Inside a turning scanner head, a wave spring preloads two ball bearings on a hollow shaft. You design the nut that holds this spring; one per unit, 150 a year.

Datum: the shoulder where the shaft's 25 mm bearing journal ends. Its M24 x 1 thread begins 1.5 mm behind, after a relief. The rear bearing's inner ring lies 1 mm ahead of it. The spring measures 25 x 28.4 mm and gives the right preload, 40 N, at exactly that 1 mm, so the nut should find its place without measuring. The bearing's outer ring, which stands still, begins at 29.2 mm diameter.

Behind the shoulder there are 5.4 mm up to the motor's windings, which also stand still. The bore around the nut is 38.4 mm. The nut must be tightened from behind, down that bore, before the motor goes in. The shaft runs on through the nut and ends 25.5 mm behind the shoulder. The place is dry and sealed, and the shaft turns at 30 rpm.

With 40 N on an M24 thread, strength is no question; the room is. I turn the nut from 6061-T6 bar.

Its flat front face screws up against the journal's shoulder. The spring is then 1 mm high by the shaft's own length, and nobody has to gauge it. Medium threadlocker keeps the nut there, for one turn back would bring it against the windings.

The nut is 4.5 mm long, which leaves 0.9 mm to the standing windings and still engages three turns of thread. It is 31 mm across, so a key has 3.7 mm of room around it in the bore. A 45° bevel brings the front face down to 28.4 mm, the spring's own diameter, and keeps the nut away from the bearing's outer ring.

There is no room for spanner flats from the side. One slot across the rear face, 3 mm wide and 1.5 deep, takes a key from behind. The shaft stands 21 mm out of that face, so the key is a tube with two tongues, bored over 24 mm and, from the tongues' tips, more than 22.5 mm deep.

The part in OpenSCAD (millimetres):

```openscad
// Head nut. The journal's shoulder lies at z = -91, and z points forward, to the bearing.

$fn = 96;

NUT_D = 31;
NUT_Z = [-95.5, -91];
NUT_THREAD = 24;
eps = 0.01;

// Revolves [diameter, z] corners about z.
module turned(profile) {
    rotate_extrude()
        polygon([for (p = profile) [p[0] / 2, p[1]]]);
}

HEAD_NUT = [[NUT_D - 2.6, NUT_Z[1]], [NUT_D, NUT_Z[1] - 1.3], [NUT_D, NUT_Z[0]]];
NUT_SLOT = [3, 1.5];  // width, depth

module nut() {
    difference() {
        turned(concat(HEAD_NUT, [[NUT_THREAD, NUT_Z[0]], [NUT_THREAD, NUT_Z[1]]]));
        // for a tubular key with two tongues
        translate([-(NUT_D + 2) / 2, -NUT_SLOT[0] / 2, NUT_Z[0] - eps])
            cube([NUT_D + 2, NUT_SLOT[0], NUT_SLOT[1] + eps]);
    }
}

nut();
```
